- Hangs from a viscometer's hollow rotor shaft and holds a cup jewel on the axis. A needle shaft stands in the jewel. A second crank, fixed to the needle, must reach round the jewel.
- Datum: rotor axis and the shoulder of the hollow shaft. Below it the shaft is 4.98 mm across and 5 mm long.
- Jewel: 2.97 mm across, 2.5 mm high, top face 12.5 mm below the datum.
- Second crank: its upper arm lies 6 to 10 mm below the datum, with corners sweeping a 6.0 mm radius. It must be stopped after rising 1 mm. Its upright stands 7 mm or more from the axis, opposite this part at zero, and turns up to 80° from there. Its lower arm begins 18 mm below the datum.
- Room: a 26 mm bore, and a fixed plate 0.5 mm above the datum.
- Load 0.3 N, up to 60 rpm.
- 1,500 a year.

The jewel sits exactly where the measuring torque must pass down, so the part is a C that leaves one side open for the second crank. It is milled from aluminium 6061-T6; 0.3 N asks little of it.

- **Upper arm:** 5 mm thick, the length of the shaft's end. It butts on the shoulder, which fixes the jewel's height. Its underside stops the second crank after 1 mm of lift.
- **Lower arm:** 3.5 mm thick, so 1 mm of floor is left under the jewel. With the second crank fully lifted, 1 mm remains below.
- **Upright:** from 7 to 11 mm off the axis and 8 mm wide. The other crank's corners pass 1 mm inside it, and its own corners sweep 11.7 mm in a bore of 13 mm radius.
- **Holes:** 5 mm for the shaft and 3 mm for the jewel. The jewel's hole is cut down through the shaft's hole, in one set-up, so both share an axis.
- **Fixing:** an M2 set screw through the short end of the upper arm, with 2 mm of thread.

The model, in CadQuery:

```python
"""Jewel crank. Z is the rotor axis, upwards; the hollow shaft's shoulder is at z = 2.5."""

import cadquery as cq

QUILL_END = 5
JEWEL_D = 3
JEWEL_Z = -10
JEWEL_H = 2.5
JEWEL_FLOOR = 1
CRANK_W, CRANK_WEB, CRANK_NOSE = 8, (7, 11), 4.5
JEWEL_CRANK = (JEWEL_Z - JEWEL_H - JEWEL_FLOOR, JEWEL_Z, -2.5, 2.5)  # faces of the two arms, from below


def crank(faces):
    """A C that reaches round the axis on its +x side."""
    bottom, lower, upper, top = faces
    return (
        cq.Workplane("XZ")
        .polyline([
            (-CRANK_NOSE, bottom),
            (CRANK_WEB[1], bottom),
            (CRANK_WEB[1], top),
            (-CRANK_NOSE, top),
            (-CRANK_NOSE, upper),
            (CRANK_WEB[0], upper),
            (CRANK_WEB[0], lower),
            (-CRANK_NOSE, lower),
        ])
        .close()
        .extrude(CRANK_W / 2, both=True)
    )


cross_bore = (
    cq.Workplane("YZ", origin=(0, 0, sum(JEWEL_CRANK[2:]) / 2))
    .circle(2 / 2)
    .extrude(-CRANK_NOSE)
)
quill_bore = (
    cq.Workplane("XY", origin=(0, 0, JEWEL_CRANK[2]))
    .circle(QUILL_END / 2)
    .extrude(CRANK_W)
)
jewel_bore = (
    cq.Workplane("XY", origin=(0, 0, JEWEL_Z))
    .circle(JEWEL_D / 2)
    .extrude(-JEWEL_H)
)

result = crank(JEWEL_CRANK).cut(cross_bore).cut(quill_bore).cut(jewel_bore)
```
